- Datum: middle of the breaker's back; x across, y up, z forward.
- Closes four arc chambers, 58 mm wide at x ±35 and ±105, above a base that ends at z 68.
- Base screws: M5, heads at z 98.5, at x 0, ±70, ±132.5, y −66 and 55.5; also x 0, ±70, y 110. Mounting bolts: M6 at (±70, ±131.5).
- Must keep two shafts in the base's open seats: 32 mm at y −32, z 28, and 8 mm at y −94, z 68.
- Arc chutes stand between y 83 and 120: their side walls, 51.2 apart inside, rise to z 98.8, their plates to z 85.5. The switching mechanism lies below y 47 at x 35.
- Mechanism feet: on the base, 24 to 39 either side of x 35, at y 35 to 47 and −89.5 to −80.5; screw heads up to z 74.
- Fibre sheets, 62 wide and 2 thick, close each chamber at y ±120.5, up to z 98.8.
- Handle shield: 55 wide, 74 radius about y −10, z 55, passes out at x 35.
- Rubber buffers, 30 x 8 x 6, at each pole, y 44.3, underside z 66.8, stop the contacts.
- A setting bar, 230 x 33, slides 6.1 either way on the front at z 101.3. Its middle position is x −102 to 128, y −118.5 to −85.5. Four ramps on it, 17 wide, reach down through the ceiling at x −91.5, −21.5, 48.5 and 118.5, y −118 to −104.6.
- Test button: through the ceiling at x −45, y −97, on a 10.6 mm spring seated at z 94.
- The base's side ducts, 5 deep from y −10 to 18, run on to the front.
- At x 0 and ±70, the terminal covers' ribs, 2 thick, reach down to z 100 from y ±125 outward, and the rear plates' fins, 3.2 thick, rise to z 100 from y ±157 outward.
- Front covers: M6 screws at x −122.5, −52.5, 122.5, y 105 and −58.
- 10,000 a year.

The inside faces the arc, so I choose compression-moulded glass polyester, with one core forming the chambers. The ceiling is 5 mm thick, from z 99 to 104.

A flat joint would let arc gas cross from pole to pole. Tongues 2.4 mm thick and 4 mm deep run along the walls and fit grooves in the base, so gas has to turn corners without a gasket. But they stop for the mechanism's feet and the small shaft: from y 32 to 49 and −101 to −76 the joint between the poles is flat, and beside the feet only 1.6 mm wide, so by itself it would let gas cross. The first stretch lies next to the arc, so I seal its 17 mm on each of the three inner walls with a 1.5 mm bead of epoxy paste, laid on the base before the cover goes on. The bead runs from tongue to tongue and, where a foot stands on the wall, round the side away from x 35. Once set, it also bonds the cover, so the breaker can't be opened for repair. Silicone won't do: the arc would turn its vapour into silica on the contacts. The second, some 150 mm from the contacts, stays open for the shaft, and gas can still cross there.

Deeper tongues reach down to z 36 over the large shaft, bored 32.3 mm, and cap its seats. The small shaft gets a half bore of 8.3 mm on the joint.

Two cross walls hang between the chutes and the mechanism. One is 4 mm thick; the other, 13 mm, also pockets the buffers. The handle's window is 57 mm wide and 124 long, and the second wall is cut down to z 90 so that the shield can swing over it. A tray 2.7 mm deep guides the setting bar and leaves 2.3 mm of ceiling under it. Bosses take threaded inserts for the front covers.

The part in CadQuery (millimetres):

```python
"""Middle cover, from the brief's datum: u is its y, and d its z."""

from math import cos, radians, sin
import cadquery as cq


def turned(point, angle):
    c, s = cos(radians(angle)), sin(radians(angle))
    return cq.Vector(point.x * c - point.y * s, point.x * s + point.y * c)


PITCH = 70
HALF_W = 2 * PITCH
POLES = [PITCH * (k - 1.5) for k in range(4)]
WALLS = [-PITCH, 0, PITCH]
MECH_X = POLES[2]
SIDES = (-1, 1)
DRAFT, SKIN, PLAY = 0.5, 2.5, 0.2
SPLIT = 68
CEILING = 99
DECK = 104
FACE = 116
PANEL = 125
COVER_END = 124
BODY_END = 164
CHAMBER, SEAT_END = 29, 137.5  # half widths
DUCT, DUCT_DEPTH = (-10, 18), 5
OUTLETS = ((42.5, 3), (32, 6), (-40, 6), (-52, 3))  # u, width
MOUNT_U, MOUNT_WELL = 131.5, 11.5  # M6 bolts, sunk in capped wells
MOUNT_HOLES = [(s * PITCH, e * MOUNT_U) for e in SIDES for s in SIDES]
CASE_SCREWS = [(x, u) for x in (-132.5, *WALLS, 132.5) for u in (-66, 55.5)] + [(x, 110) for x in WALLS]  # M5
CASE_SCREW_SEAT = 98.5
INNER_TONGUES, OUTER_TONGUES = ((-153, -101), (-76, -51), (-13, 32), (49, 153)), ((-117, -101), (-87, -51), (24, 117))
WELL_DEPTH = 6
MAIN_SCREWS = [(MECH_X + s * 87.5, u, d - WELL_DEPTH) for s in SIDES for u, d in ((105, FACE), (-58, PANEL))]
NEUTRAL_SCREWS = [(x - PITCH, u, d) for x, u, d in MAIN_SCREWS[:2]]
COVER_SCREWS = MAIN_SCREWS + NEUTRAL_SCREWS
DIAL = (109.5, -97)
BUTTON = (-45, DIAL[1])  # push to trip, flush with its panel
POST_TOP = 100
FIN_U = 156.5
AXLE = cq.Vector(-32, 28)
OPEN = 14
HUB_R = 16
SHOULDER = cq.Vector(88, 18)  # on the fingers, where they open against a buffer
BUFFER, BUFFER_SIZE, BEAM_TOP = AXLE + turned(SHOULDER, OPEN) - cq.Vector(4.7, 0), (30, 8, 6), 90
LINER_U = (62.5, 83)
LINER_TOP = 74.3
BAFFLE_U = 120.5
YOKE = cq.Vector(-10, 55)
TRIP_BAR = cq.Vector(-94, SPLIT)
SHEET = 2
FRAME_X = 24
FOOT_X = 34.3
FEET = ((-85, 9), (41, 12))
ARMATURE_X = 15.5
CRANK = 7
DIAL_SWING = 60
SLIDE = CRANK * sin(radians(DIAL_SWING))
BAR_X, BAR_U, BAR_FLOOR = (-102, 128), (-118.5, -85.5), DECK - SKIN - PLAY
RAMP_X, RAMP_HALF = [x + ARMATURE_X - SHEET for x in POLES], SLIDE + 2.5
BUTTON_WELL = 94


def span(size, inset=0):
    low, high = sorted(size) if isinstance(size, tuple) else (-size, size)
    return low + inset, high - inset


def about(middle, half):
    return middle - half, middle + half


def block(xs, us, d0, d1, at=(0,)):
    (x0, x1), (y0, y1) = span(xs), span(us)
    middles = [(x + (x0 + x1) / 2, (y0 + y1) / 2) for x in at]
    return drafted(cq.Workplane("XY").pushPoints(middles).rect(x1 - x0, y1 - y0), d0, d1)


def boss(diameter, points, d0, d1):
    return drafted(cq.Workplane("XY").pushPoints(points).circle(diameter / 2), d0, d1)


def drafted(plan, d0, d1):
    """Pads or pockets that narrow by the draft from d0 to d1."""
    pads = plan.extrude(abs(d1 - d0), taper=DRAFT)
    if d1 < d0:
        pads = pads.mirror("XY")
    return pads.translate((0, 0, d0))


def bore(diameter, point, half):
    return (
        cq.Workplane("YZ", origin=(-half, 0, 0))
        .moveTo(point.x, point.y)
        .circle(diameter / 2)
        .extrude(2 * half)
    )


width, length, height = BUFFER_SIZE
cover = (
    block(HALF_W, COVER_END, SPLIT, DECK)
    .union(block(PITCH / 2 - CHAMBER - 0.1, BODY_END, SPLIT, DECK, at=WALLS))  # the walls run on between the exhausts
    .union(boss(16, MOUNT_HOLES, SPLIT, DECK))
)
for e in SIDES:  # grooves for the terminal covers' ribs and the rear plates' fins
    cover = cover.cut(block(1.3, (e * (COVER_END + 0.5), e * (BODY_END + 1)), DECK, POST_TOP, WALLS))
    cover = cover.cut(block(2.2, (e * FIN_U, e * (BODY_END + 1)), DECK, SPLIT, WALLS))
for s in SIDES:
    for u, w in OUTLETS:
        cover = cover.cut(block((s * (HALF_W - 4), s * (HALF_W + 1)), about(u, w / 2), DECK, DECK - w - 2))

cover = cover.cut(block(CHAMBER, COVER_END + 1, SPLIT, CEILING, POLES))

# side ducts and their walls
for s in SIDES:
    cover = cover.union(block((s * (HALF_W - DUCT_DEPTH - 4), s * (HALF_W - 3)), span(DUCT, -4), CEILING, SPLIT))
    cover = cover.cut(block((s * (HALF_W - DUCT_DEPTH - 0.5), s * (HALF_W + 2)), DUCT, DECK, SPLIT))

# baffle grooves
for e in SIDES:
    cover = cover.cut(block(CHAMBER + 2.6, about(e * BAFFLE_U, 1.5), SPLIT, CEILING, POLES))

caps = about(AXLE.x, HUB_R + 0.3)  # tongues that cap the crossbar's seats
cover = (
    cover.union(boss(12.5, [(x, u) for x, u in CASE_SCREWS if x not in WALLS], CEILING, SPLIT))
    # two walls between arc and mechanism
    .union(block(CHAMBER + 1, about(LINER_U[0] + 3, 2), CEILING, LINER_TOP + PLAY, POLES))
    .union(block(CHAMBER + 1, about(BUFFER.x, length / 2 + SKIN), CEILING, SPLIT + 2, POLES))
    .cut(block(width / 2 + 0.1, about(BUFFER.x, length / 2 + 0.1), SPLIT, BUFFER.y + height, POLES))
    .union(block(PITCH / 2 - CHAMBER, caps, SPLIT, AXLE.y + 8, WALLS))
)
for s in SIDES:
    cover = cover.union(block((s * (POLES[3] + CHAMBER), s * (SEAT_END - PLAY)), caps, SPLIT, AXLE.y + 8))
    for u, _ in FEET:
        cover = cover.cut(
            block((s * (FRAME_X - SKIN), s * (FOOT_X + 5.1)), about(u, 6.4), SPLIT, SPLIT + 8, [MECH_X])
        )
cover = cover.cut(bore(2 * HUB_R + 0.3, AXLE, HALF_W)).cut(bore(8.3, TRIP_BAR, SEAT_END))

# labyrinth: tongues on the walls and spigots round the screws
# (epoxy paste seals the inner walls from u 32 to 49, where the tongues stop for the feet)
for walls, tongues in ((WALLS, INNER_TONGUES), ((3 - HALF_W, HALF_W - 3), OUTER_TONGUES)):
    for us in tongues:
        cover = cover.union(block(1.2, us, SPLIT, SPLIT - 4, walls))
for diameter, points in ((8.6, CASE_SCREWS), (11, MOUNT_HOLES)):
    cover = cover.union(boss(diameter, points, SPLIT, SPLIT - 4))

cover = cover.union(boss(16, [BUTTON], CEILING, BUTTON_WELL - 4))
for x, u, d in COVER_SCREWS:
    cover = cover.union(boss(16, [(x, u)], DECK, d - SKIN))
    if d - 18 < CEILING:
        cover = cover.union(boss(15, [(x, u)], CEILING, d - 18))

# openings
cover = (
    cover.cut(block(about(MECH_X, 28.5), about(YOKE.x, 62), DECK, CEILING))
    # the handle's shield passes over this wall
    .cut(block(about(MECH_X, 28.5), (BUFFER.x - 8, YOKE.x + 62), DECK, BEAM_TOP))
    .cut(block(RAMP_HALF + SLIDE + 0.5, (BAR_U[0], -104), DECK, CEILING, RAMP_X))
)
for diameter, points, floor in (
    (11.4, [BUTTON], BUTTON_WELL),
    (8.6, [BUTTON], BUTTON_WELL - 4),
    (9, CASE_SCREWS, CASE_SCREW_SEAT),
    (MOUNT_WELL, MOUNT_HOLES, SPLIT + 6),
):
    cover = cover.cut(boss(diameter, points, DECK, floor))
for x, u, d in COVER_SCREWS:
    cover = cover.cut(boss(8.4, [(x, u)], d - SKIN, d - 15.5))

cover = (
    cover.cut(block(span(BAR_X, -SLIDE - 0.5), span(BAR_U, -PLAY), DECK, BAR_FLOOR))
    .cut(boss(5.9, CASE_SCREWS, SPLIT - 4, CASE_SCREW_SEAT))
    .cut(boss(7.2, MOUNT_HOLES, SPLIT - 4, SPLIT + 6))
)

result = cover
```
